Design the middle housing of a servo motor. It holds the stator, takes its 3.82 N m peak reaction and carries its heat away at up to about 100 °C.

Measure from the front joint, with x to the right seen from the rear and y up. The rear joint is at 68.5.

- Front spigot: 53.97 diameter, 4 long, with an O-ring. Rear spigot: 54.97, 4 long, likewise.
- Stator: steel, 55.09 diameter, 40 long, front face at 16, put in from the rear. Its front winding head is 53 across.
- Four M3 bolts run right through at (−16, 26), (−26, −16), (16, −26), (26, 16).
- A 2 mm dowel, 3.5 deep in this part, at (11.5, 27.5) in each end.
- M5 mounting screws with 8.5 heads sit at (±24.75, ±24.75) and are tightened from behind.

The frame is 60 square. Output is 20,000 a year, the outside is exposed to water jets, and the joints must stay tight.

The section is the same from end to end, so I extrude it in 6063-T6 with the four 3.8 mm bolt ports already in it. Drilling them 68.5 mm deep would cost time on every piece.

The outline is a cross with 40 mm arms. Its notches leave 0.5 mm beside the M5 heads. The flats keep a 2.5 mm wall.

One chucking bores 54 mm in front and 55 mm behind. The step at 16 is the stator's stop. The stator is 0.09 mm larger than its bore; heating the tube by 150 K opens it 0.19 mm, enough to drop the stator in. At 100 °C the aluminium outgrows the steel by 0.05 mm, so 0.04 mm of grip remains. Averaged round the ring, the hoop stress when cold is at most 69,000 × 0.09 / 55 = 113 MPa; the thin places see more.

Chamfers at both mouths lead the O-rings in. The thin spot is the 1.1 mm between ports and bore: leak-test it.

The part in CadQuery (millimetres):

```python
"""Housing tube."""

from math import hypot, radians, tan
import cadquery as cq

SEAL_LEAD = 0.8
FRAME, ARM, ARM_R, NOTCH_R = 60, 40, 3, 4
SCREW_NEAR, SCREW_FAR = 16, 26
FRONT_SCREWS = [(-SCREW_NEAR, SCREW_FAR), (-SCREW_FAR, -SCREW_NEAR), (SCREW_NEAR, -SCREW_FAR), (SCREW_FAR, SCREW_NEAR)]
DOWEL_AT = (11.5, 27.5)
DOWEL_D = 2
DOWEL_IN = 3.5
FLANGE_T = 6.5
TUBE_L, TUBE_EDGE = 68.5, 0.3
TUBE_BORE, TUBE_FRONT_BORE, PORT_D = 55, 54, 3.8  # the front screws pass through extruded ports
STACK_Z = 22.5


def revolve_section(*corners):
    """A section revolved about z. A corner is (diameter, z)."""
    points = [(d / 2, z) for d, z in corners]
    return cq.Workplane("XZ").polyline(points).close().revolve(360, (0, 0, 0), (0, 1, 0))


def drill_hole(d, depth, thread, thread_l):
    """A blind hole with a drill's point, down -z from the origin; the thread is drawn at its major diameter."""
    return revolve_section(
        (0, 0), (thread, 0), (thread, -thread_l), (d, -thread_l), (d, -depth), (0, -depth - d / 2 / tan(radians(70))))


def from_axis(edge):
    return hypot(edge.Center().x, edge.Center().y)


shoulder = STACK_Z - FLANGE_T
notch_reach = hypot(ARM, ARM) / 2

# The cross of the frame
tube = (
    cq.Workplane("XY").rect(FRAME, ARM).extrude(TUBE_L)
    .union(cq.Workplane("XY").rect(ARM, FRAME).extrude(TUBE_L))
)
tube = tube.edges("|Z").filter(lambda e: from_axis(e) > notch_reach + 1).fillet(ARM_R)
tube = tube.edges("|Z").filter(lambda e: from_axis(e) < notch_reach + 1).fillet(NOTCH_R)
tube = tube.faces("|Z").edges().chamfer(TUBE_EDGE)

ports = cq.Workplane("XY").pushPoints(FRONT_SCREWS).circle(PORT_D / 2).extrude(TUBE_L)
bore = revolve_section(
    (0, 0), (TUBE_FRONT_BORE + SEAL_LEAD, 0), (TUBE_FRONT_BORE, SEAL_LEAD), (TUBE_FRONT_BORE, shoulder), (TUBE_BORE, shoulder),
    (TUBE_BORE, TUBE_L - SEAL_LEAD), (TUBE_BORE + SEAL_LEAD, TUBE_L), (0, TUBE_L))
dowel_hole = drill_hole(DOWEL_D - 0.1, DOWEL_IN + 1, DOWEL_D, DOWEL_IN)

result = (
    tube.cut(ports)
    .cut(bore)
    .cut(dowel_hole.rotate((0, 0, 0), (1, 0, 0), 180).translate((*DOWEL_AT, 0)))
    .cut(dowel_hole.translate((*DOWEL_AT, TUBE_L)))
)
```
